Design the far half of the lid of an indoor mobile base that carries a robot torso. It must come off along +y while the torso stays on its seat. Heights are from the floor and positions from the base's middle. The seat is 180 mm across, centred at (0, 40), and reaches from 348 to 364 mm. The lid is screwed to a plate with its top at 348 mm, in M4 threads on a 310 mm circle about the seat at 20°, 55°, 125° and 160°. A socket with a 28 mm flange stands on that plate at (148, 40). All round, the lid covers a shell whose rim is at 360 mm, 546 mm wide and ending at y = 375. The near half of the lid ends at y = 39.5. It carries only its own weight and a leaning hand. 200 a year.

To come out from under a fixed torso, the half must be open toward the seat and have nothing that hooks behind it. So it ends at y = 40.5, which leaves a 1 mm joint, and the openings for seat (radius 91 mm) and socket (radius 15 mm) are cut as open half circles.

It is vacuum-formed from 3 mm ABS, which suits a large shallow piece at 200 a year. Round the seat a dish drops to the plate. Its floor reaches out to a radius of 167 mm, so the four 5 mm screw holes lie on flat ground with metal under them. From there it rises at 45° to the top at 364 mm, a slope that leaves the tool easily.

The outer brim hangs down to 348 mm outside the shell's rim. It hides the joint and moves outward freely when the lid is pulled. The dish, though, hangs 12 mm below that rim inside the shell, and would meet the far wall after about 150 mm. So the half is pulled out 120 mm, which brings it clear of the seat, and is then lifted off.

The part in CadQuery (millimetres):

```python
"""Far top cover."""

import math
import cadquery as cq

BODY_X, BODY_Y, CORNER_R, END_R, WALL = 267, 369, 105, 1060, 3
BRIM_Z = 348
TOP_Z = 364
COVER_SIDE = [(BRIM_Z, 10.4), (TOP_Z, 9.6)]
SPLIT_W = 1  # the top parts across the seat, and each half slides out from under the torso
EDGE_R = 6
SEAT_Y = 40
SEAT_R = 90
DISH_R = 180
DISH_FLOOR_R = 167
DISH_PCD, DISH_ANGLES = 310, (20, 55, 125, 160)  # four screws for each half of the top
SCREW_D = 5
TORSO_SOCKET_AT, SOCKET_FLANGE_R = (148, SEAT_Y), 14  # the socket's middle, and the radius of its flange
TOP_PLATE_Z = 340
TOP_PLATE_T = 8
TOP_PLATE_TOP = TOP_PLATE_Z + TOP_PLATE_T


def polar(r, angle):
    return r * math.cos(math.radians(angle)), r * math.sin(math.radians(angle))


def outline(offset, z=0):
    cx = BODY_X - CORNER_R
    cy = BODY_Y - END_R + math.sqrt((END_R - CORNER_R) ** 2 - cx ** 2)
    grow = (END_R + offset) / (END_R - CORNER_R)
    tx, ty, side = cx * grow, BODY_Y - END_R + (cy - BODY_Y + END_R) * grow, BODY_X + offset
    corner, end = CORNER_R + offset, END_R + offset
    return (
        cq.Workplane("XY", origin=(0, 0, z))
        .moveTo(side, -cy)
        .lineTo(side, cy)
        .radiusArc((tx, ty), -corner)
        .radiusArc((-tx, ty), -end)
        .radiusArc((-side, cy), -corner)
        .lineTo(-side, -cy)
        .radiusArc((-tx, -ty), -corner)
        .radiusArc((tx, -ty), -end)
        .radiusArc((side, -cy), -corner)
        .close()
    )


def side_offset(side, z):
    """The offset of a shell's outer face at a height."""
    (z0, a), (z1, b) = side
    return a + (b - a) * (z - z0) / (z1 - z0)


def tub(side, inset=0, past=0, radius=EDGE_R):
    """A solid with the shell's wall, inset all round; the top is rounded, and the bottom runs past the rim."""
    heights = [side[0][0] - past, side[-1][0] - inset]
    wires = [outline(side_offset(side, z) - inset, z).val() for z in heights]
    solid = cq.Workplane(obj=cq.Solid.makeLoft(wires, True))
    return solid.faces(">Z").edges().fillet(radius - inset)


def dish(inset=0):
    floor, lean = TOP_PLATE_TOP + WALL - inset, inset * math.tan(math.pi / 8)
    top = TOP_Z - inset
    low, high = DISH_FLOOR_R + lean, DISH_R + lean
    # the side slopes at 45 degrees, with a radius at its foot and at its lip
    foot, lip = (5 + inset) * math.tan(math.pi / 8), (8 - inset) * math.tan(math.pi / 8)
    c = math.sqrt(0.5)
    return (
        cq.Workplane("XZ", origin=(0, SEAT_Y, 0))
        .moveTo(0, floor)
        .lineTo(low - foot, floor)
        .tangentArcPoint((low + c * foot, floor + c * foot), relative=False)
        .lineTo(high - c * lip, top - c * lip)
        .tangentArcPoint((high + lip, top), relative=False)
        .lineTo(DISH_R + 12, top)
        .lineTo(DISH_R + 12, top + 5)
        .lineTo(0, top + 5)
        .close()
        .revolve(360, (0, 0, 0), (0, 1, 0))
    )


def top_cover_solid(inset=0, past=0):
    return tub(COVER_SIDE, inset, past).cut(dish(inset))


far_half = cq.Workplane("XY", origin=(0, SEAT_Y + SPLIT_W / 2, 0)).box(
    3 * BODY_X, 2 * BODY_Y, 2 * TOP_Z, centered=(True, False, False)
)

openings = (
    cq.Workplane("XY", origin=(0, 0, TOP_PLATE_TOP - 2 * WALL))
    .pushPoints([(0, SEAT_Y)])
    .circle(SEAT_R + 1)
    .extrude(4 * WALL)
)
socket_opening = (
    cq.Workplane("XY", origin=(0, 0, TOP_PLATE_TOP - 2 * WALL))
    .pushPoints([TORSO_SOCKET_AT])
    .circle(SOCKET_FLANGE_R + 1)
    .extrude(4 * WALL)
)
screw_holes = (
    cq.Workplane("XY", origin=(0, SEAT_Y, TOP_PLATE_TOP - 2 * WALL))
    .pushPoints([polar(DISH_PCD / 2, a) for a in DISH_ANGLES])
    .circle(SCREW_D / 2)
    .extrude(4 * WALL)
)

result = (
    top_cover_solid()
    .cut(top_cover_solid(WALL, 10))
    .intersect(far_half)
    .cut(openings)
    .cut(socket_opening)
    .cut(screw_holes)
)
```
